- Purpose: to hold a safety scanner or a cable tray beside a roller conveyor, low down and outside its side. Which of the two, and exactly where, is only known on site.
- Fixing: the conveyor's side has a flange at its foot, 50 mm wide and 3 mm thick, turned inward. One 6.6 mm hole for an M6 screw and nut lies 30 mm in from the side's outer face. The bracket goes underneath.
- The support surface should lie about 60 mm below the flange and reach at least 100 mm out past the side.
- Whatever is mounted must be able to shift outward or inward by several centimetres, on screws up to M8.
- Load: 3 kg on each bracket.
- Two per conveyor, 400 a year.

Since nobody knows yet what will hang here, the bracket offers a shelf with a long slot in place of fixed holes. It is a strip of 3 mm S235, 40 mm wide, laser cut and folded twice into a step.

The upper tab lies under the flange with two 6.6 mm holes, 20 mm apart along the conveyor. From there the strip drops 60 mm and runs outward to 150 mm from the screws, which is 120 mm past the conveyor's side. The slot is 10 mm wide and 85 mm long, so an M8 screw can shift by more than 70 mm.

The weakest place is the tab at its holes. With 3 kg at the slot's outer end, 30 N × 128 mm over 40 mm³ gives 96 MPa, far under the steel's yield. Both folds have the same 3 mm radius, so one tool makes them.

There are two screws because the bracket could swivel about a single one. One M6 holds it by friction with about 9 kN × 0.15 × 5 mm = 6.8 N m, so a knock of 45 N at the shelf's end would turn it, and a safety scanner's field with it. Two hold it with 2 × 9 kN × 0.15 × 10 mm = 27 N m, or 180 N at the shelf's end. The drop gives way before they do: 120 N there twists its 40 × 3 mm section with 120 N × 128 mm over 114 mm³ = 135 MPa, at which S235 yields in shear. A harder knock can leave the shelf askew, and from 180 N it can also turn the bracket by the play in the holes, up to 3.4° either way from straight, so the scanner's field has to be checked after one. The flange has only one hole for each bracket, so the designer of the conveyor's side is asked for two of 6.6 mm in its place, 10 mm to either side of it along the conveyor.

The shelf's two free corners stand out at shin height, where square ones in 3 mm steel could cut, so they are rounded to 10 mm.

The part in CadQuery (millimetres):

```python
"""Hanger."""

import cadquery as cq

CONVEYOR_T = 3
HANGER = (40, 60, 150)
HANGER_SCREW_PITCH, HANGER_CORNER = 20, 10  # two screws, so that it can't swivel further than their holes' play; the shelf's free corners are at shin height
CLEARANCE = {3: 3.4, 4: 4.5, 5: 5.5, 6: 6.6, 8: 9, 10: 11, 12: 13.5}


def folded_strip(middle_line, t, r, length):
    """A sheet section in the XY plane, given by the corners of its middle line, drawn along z."""
    (x0, y0), (x1, _), (_, y2), (x3, _) = middle_line
    h = t / 2
    strip = (
        cq.Workplane("XY")
        .polyline([
            (x0, y0 + h), (x1 - h, y0 + h), (x1 - h, y2 + h), (x3, y2 + h),
            (x3, y2 - h), (x1 + h, y2 - h), (x1 + h, y0 - h), (x0, y0 - h),
        ])
        .close()
        .extrude(length)
    )
    bends = [
        (x1 + h, y0 - h, r),
        (x1 - h, y0 + h, r + t),
        (x1 - h, y2 + h, r),
        (x1 + h, y2 - h, r + t),
    ]
    for x, y, radius in bends:
        strip = strip.edges(cq.selectors.NearestToPointSelector((x, y, length / 2))).fillet(radius)
    return strip


def make_hanger():
    """A slotted bracket under the conveyor's side, for a scanner or a cable tray.

    y points up from the flange's underside; the screws are at x = 0, and the side's outer face at x = -30.
    """
    wide, drop, reach = HANGER
    t = CONVEYOR_T
    hanger = folded_strip([(18, -t / 2), (-22, -t / 2), (-22, t / 2 - drop), (-reach, t / 2 - drop)], t, t, wide)
    hanger = hanger.faces("<X").edges("|Y").fillet(HANGER_CORNER)
    slot = (
        cq.Workplane("XZ", origin=(-reach / 2 - 15, -drop, wide / 2))
        .slot2D(reach - 65, 10)
        .extrude(-t)
    )
    screws = (
        cq.Workplane("XZ", origin=(0, 0, wide / 2))
        .rarray(1, HANGER_SCREW_PITCH, 1, 2)
        .circle(CLEARANCE[6] / 2)
        .extrude(t)
    )
    return hanger.cut(slot).cut(screws)


result = make_hanger()
```
